Please design the small gear that drives a robot's doors. It meshes with a steel gear on the door shaft: 45 teeth, module 1.5, 20° pressure angle, 8 mm face. The doors turn 51° and should take 2 to 3 s. The motor turns at 10 rpm, and its mount can still be placed to suit your centre distance.

Your gear doesn't sit on the motor's shaft itself. It turns on the 14 mm bush of a friction limiter, which lets a trapped hand push the doors back. The limiter grips the gear between two flat linings, 25 mm across and 8 mm apart, with 410 N, and slips at 2.4 N·m. Both end faces are therefore friction faces and must stay flat and parallel.

The drive is dry and indoors, and runs a few dozen strokes a day. One per robot, 4,000 a year.

Two things set the number of teeth. At 10 rpm, 51° in 2 s allows a ratio of about 2.35. The linings also want a solid face of 25 mm, and the teeth must not cut far into it. With 19 teeth the stroke takes 2.0 s and the root circle is 24.75 mm, so the linings bear almost fully.

The pitch diameter is 28.5 mm, which puts the motor 48 mm from the door shaft. When the limiter slips, the teeth carry 2.4 / 0.01425 = 168 N. Over an 8 mm face that bends them with about 45 MPa, so free-cutting steel without hardening is enough.

The blank is turned from bar, 31.5 mm across and 8 mm long. Its bore is reamed to 14 mm H7 for the bush, and both faces are turned flat for the linings. The teeth are then hobbed. Between bore and root 5.4 mm of steel remains. A thin black finish protects it. Such a finish usually comes sealed with oil, which would let the linings slip far below 2.4 N·m, so the gear is degreased before it goes into the limiter; in a dry room the bare finish is enough.

The model, in FreeCAD:

```python
"""Door pinion."""

import math
import FreeCAD as App
import Part
from FreeCAD import Vector

SIDES = (-1, 1)  # left, right
MODULE = 1.5
PINION_TEETH = 19
FACE = 8
BACKLASH = 0.08
CLUTCH_SEAT = 14


def turned(profile):
    """A solid of revolution from its (radius, z) outline, bottom to top."""
    outline = [(0, profile[0][1]), *profile, (0, profile[-1][1]), (0, profile[0][1])]
    # drawn on -x, so that the seam falls in a tooth gap
    wire = Part.makePolygon([Vector(-r, 0, z) for r, z in outline])
    return Part.Face(wire).revolve(Vector(0, 0, 0), Vector(0, 0, 1), 360)


def steps(*lands, edge=0.5):
    """The outline of a stepped shaft from its (diameter, from, to), with both ends chamfered."""
    points = [(d / 2, z) for d, *ends in lands for z in ends]
    (r0, z0), (r1, z1) = points[0], points[-1]
    return [(r0 - edge, z0), (r0, z0 + edge), *points[1:-1], (r1, z1 - edge), (r1 - edge, z1)]


PINION_BLANK = steps((MODULE * (PINION_TEETH + 2), 0, FACE), edge=0.3)


def tooth_gaps(teeth):
    """The gaps of an involute spur gear, 20 degrees, with a tooth on +x."""
    pitch, pressure = MODULE * teeth / 2, math.radians(20)
    base, root, tip = pitch * math.cos(pressure), pitch - 1.25 * MODULE, pitch + 1.1 * MODULE

    def flank(radius, side):
        roll = math.acos(min(base / radius, 1))
        half = (math.pi * MODULE / 2 + BACKLASH) / (2 * pitch) + math.tan(roll) - roll - math.tan(pressure) + pressure
        return Vector(radius * math.cos(half), side * radius * math.sin(half), 0)

    start = max(base, root + 0.2)
    flanks = []
    for side in SIDES:
        curve = Part.BSplineCurve()
        curve.interpolate([flank(start + (tip - start) * k / 5, side) for k in range(6)])
        flanks.append(curve.toShape())
    outer = Part.makePolygon([flank(tip, -1), Vector(tip + MODULE, 0, 0), flank(tip, 1)])
    inner = Part.makePolygon([flank(start, 1), flank(root, 1), flank(root, -1), flank(start, -1)])
    gap = Part.Face(Part.Wire([flanks[0], *outer.Edges, flanks[1], *inner.Edges]))
    return [gap.rotated(Vector(0, 0, 0), Vector(0, 0, 1), 360 * (k + 0.5) / teeth) for k in range(teeth)]


pinion = turned(PINION_BLANK)
pinion = pinion.cut([gap.extrude(Vector(0, 0, FACE)) for gap in tooth_gaps(PINION_TEETH)])
pinion = pinion.cut(Part.makeCylinder(CLUTCH_SEAT / 2, FACE + 2, Vector(0, 0, -1)))  # H7, on the torque limiter's bush

result = pinion
Part.show(result)
```
